An indoor camera has a card slot and a reset hole on top of its 37.3 mm radius ball, and needs a cover that the owner opens by fingernail and cannot lose; 60,000 a year. From the ball's centre, front -y, the cover lies in a recess 1 mm deep, 21.3 mm wide, from y -22.15 to -6.85, with 3.15 mm corners. The recess's floor, 1 mm thick, has 2.2 mm holes at (-7, -15) and (5, -10), a 14.6 x 2.4 mm card slot at y -19.5 and a reset hole at (7, -16.6); there is a nail scoop in front, and a dome of 38 mm inner radius passes over it all as the camera tilts.

The owner folds this cover back and lets go, so it has to bend many times without a hinge. Silicone does that as a single piece, pressed over a ball-shaped core.

The flap is 1 mm thick and follows the ball, so it lies flush and the dome passes 0.7 mm above it. Two pegs pass through the 2.2 mm holes, with barbs 3 mm across under the recess's floor. Both sit behind the card slot, so the front edge lifts while the rear stays fixed.

Under the front edge a gap 8 mm wide and 0.6 mm high meets the scoop and lets a nail in. An oval grip, two strokes and a ring are sunk 0.4 mm into the top. The barbs strip out of the mould because the rubber gives.

CAD program (CadQuery, mm):

```python
"""Card flap."""

import math
import cadquery as cq

BARB = 0.4
BALL_R, BALL_WALL = 37.3, 2
FLAP_W, FLAP_FRONT, FLAP_REAR, FLAP_T = 21, -22, -7, 1
RESET_AT = (7, -14.5)
FLAP_PEGS = [(-7, -15), (5, -10)]
PEG_D = 2.2
NAIL_W = 8
NAIL_GAP = 0.6
SCOOP_Z = math.sqrt((BALL_R - FLAP_T) ** 2 - FLAP_FRONT**2)


def block(x0, x1, y0, y1, z0, z1):
    return cq.Workplane(origin=(x0, y0, z0)).box(x1 - x0, y1 - y0, z1 - z0, centered=False)


def turned(points):
    """A solid of revolution about z, from (radius, z) points."""
    return cq.Workplane("XZ").polyline(points).close().revolve(360, (0, 0), (0, 1))


def ball(radius):
    """A sphere with its poles on the tilt axis and its seam at the back."""
    return cq.Workplane(cq.Plane((0, 0, 0), (0, 1, -1), (1, 0, 0))).sphere(radius)


def nail_gap():
    """Under the flap's front edge."""
    return block(-NAIL_W / 2, NAIL_W / 2, FLAP_FRONT - 1, FLAP_FRONT + 2, SCOOP_Z - 2, SCOOP_Z + NAIL_GAP)


def make_card_flap():
    """Covers the card slot and the reset button. Its front folds back, while two barbed pegs keep it on the face."""
    (x, y), inner = RESET_AT, BALL_R - BALL_WALL
    base = cq.Workplane("XY", origin=(0, 0, 25))
    relief = (
        base.moveTo(0, -18.4).ellipse(4, 1.7).extrude(15)
        .union(base.moveTo(-0.5, -12.6).slot2D(7.5, 2.6).extrude(15))
        .union(base.moveTo(x - 0.5, y - 4).slot2D(4.6, 0.9, 90).extrude(15))
        .union(base.moveTo(x, y).circle(2.3).circle(1.6).extrude(15))
        .cut(ball(BALL_R - 0.4))
    )
    plugs = (
        base.pushPoints(FLAP_PEGS).circle(PEG_D / 2 - 0.05).extrude(15)
        .intersect(ball(BALL_R - 0.6))
        .cut(ball(inner - 0.2))
    )
    barb = turned([(0, -2.2), (0.8, -2.2), (PEG_D / 2 + BARB, -1.1), (PEG_D / 2 + BARB, 1.2), (0, 1.2)])
    flap = (
        block(-FLAP_W / 2, FLAP_W / 2, FLAP_FRONT, FLAP_REAR, 25, 40)
        .edges("|Z").fillet(3)
        .intersect(ball(BALL_R))
        .cut(ball(BALL_R - FLAP_T))
        .union(plugs)
    )
    for u, v in FLAP_PEGS:
        z = math.sqrt(inner**2 - u**2 - v**2)
        flap = flap.union(barb.translate((u, v, z)).intersect(ball(inner - 0.02)))
    return flap.cut(relief).cut(nail_gap())


result = make_card_flap()
```
